- Carries the type, serial number and approvals of a small plug-in module, and stays readable for its life at 0 to 70 C.
- It goes on a flat metal face 18.35 mm wide. Datum: x along the face, y from its centre line. The free flat runs from x -9.3 to 43.7.
- Two screw seats, 2.6 in diameter at (-5.9, ±6.6), must stay open.
- The module slides into a close cage, so the label may not stand proud. The face can be recessed by 0.1 mm to any outline.
- It must not go on the wrong way round.
- Needed: 200,000 a year.

The recess sets the thickness: 0.1 mm self-adhesive white polyester lies flush, so the cage can't peel it. Polyester also stands 70 C and handling better than paper.

I make it 14 mm wide, which leaves over 2 mm of metal on each side, and about 48 mm long for as much print as possible. The front end is a point that runs between the two screw seats and stays 1.9 mm from each. The point also settles the direction, since the outline fits its recess only one way round. All corners have a 1 mm radius, so they don't lift easily and the recess can be cast with round corners. A steel-rule die cuts it.

The model, in CadQuery:

```python
"""Label."""

import cadquery as cq

LABEL_TIP, LABEL_X, LABEL_END, LABEL_W, LABEL_R, LABEL_T = -7.2, -1.4, 41.1, 14, 1, 0.1
LABEL_CORNERS = [(LABEL_TIP, 0), (LABEL_X, -LABEL_W / 2), (LABEL_END, -LABEL_W / 2), (LABEL_END, LABEL_W / 2), (LABEL_X, LABEL_W / 2)]

label = (
    cq.Workplane("XY")
    .polyline(LABEL_CORNERS)
    .close()
    .extrude(LABEL_T)
    .edges("|Z")
    .fillet(LABEL_R)
)

result = label
```
